Two vacuum-formed half shells meet rim to rim round a drone's electronics. The part seals the front stretch of that seam, between two arms.

Requirements, in plan from the pod's centre, with the nose toward −y:
1. The rim's corners lie at (±135, −116), (±91, −160) and (±50, −192) mm, rounded to about 10 mm.
2. Each rim is about 2.5 mm wide, and its outer edge lies 0.3 mm inside that outline.
3. The closed seam is 2 mm high.
4. Each 45° facet is crossed at its middle by an arm, whose own seal is 45 mm across, squeezed to 43.4 mm where the closed shells grip it; this part ends against it.
5. Hose-down, dust and pesticide mist, IP65. The shells are opened for service.
6. 150 a year.

Thin formed shells can't press hard, so the seal has to close under light pressure. I choose closed-cell EPDM foam sheet, 3 mm thick; open-cell foam would let water through at so light a squeeze. In the 2 mm seam it is squeezed by a third, which leaves some travel for rims that aren't quite flat.

The strip is 4 mm wide on a 2.5 mm rim. It stands 0.3 mm proud outside and about 1.2 mm inside, so a slightly displaced shell still lands on foam.

It is cut to the rim's shape, corners included, instead of being bent round from straight tape, which would buckle at the corners. Both ends are cut parallel to the arms, 20.5 mm from their axes, and so meet the arm seals squarely. Ends cut at the arm seals' free radius, 22.5 mm, would only touch them: the closed shells squeeze the arm seals to a radius of 21.7 mm, so up to 0.8 mm could stay open beside the rims, and the joints would miss IP65. Each end therefore reaches 2 mm further, so that foam presses on foam. Beside the rims the overlap is 1.2 mm, which leaves room for errors in cutting and gluing; with 1 mm more foam instead of 2 it would be only 0.2 mm.

Laser cutting from sheet needs no die, which suits 150 a year.

CAD program (CadQuery, mm):

```python
"""Nose seal."""

from math import atan2, degrees
import cadquery as cq

PITCH, ROW = 800, 425                       # between rotors along a row; from the middle to a row
INNER_X = PITCH / 2
CORNERS = [(-1, -1), (1, -1), (-1, 1), (1, 1)]
POD_HALF = [(50, -192), (91, -160), (135, -116), (121, -50), (121, 50), (135, 116), (91, 160), (50, 182)]
POD_RIM = POD_HALF + [(-x, y) for x, y in POD_HALF[::-1]]
SHELL_CORNER = 10
SEAL_T = 3
SEAL_W = 4
ARM_SEAL_D = 45
ARM_SEAL_AT = 145
END_OVERLAP = 2                             # each end reaches this far into an arm seal's free size


def arm_gap(sx, sy):
    """The room for an arm seal, out along a diagonal arm."""
    return (
        cq.Workplane("XY")
        .box(2 * ARM_SEAL_AT, ARM_SEAL_D - 2 * END_OVERLAP, SEAL_T, centered=(False, True, False))
        .rotate((0, 0, 0), (0, 0, 1), degrees(atan2(sy, sx)))
        .translate((0, sy * (ROW - INNER_X), 0))
    )


def pod_outline(inset, corner):
    outline = cq.Workplane("XY").polyline(POD_RIM).close()
    if inset:
        outline = outline.offset2D(-inset, "intersection")
    return outline.extrude(SEAL_T).edges("|Z").fillet(corner)


band = pod_outline(0, SHELL_CORNER).cut(pod_outline(SEAL_W, SHELL_CORNER - SEAL_W))
for corner in CORNERS:
    band = band.cut(arm_gap(*corner))

result = band.solids("<Y")
```
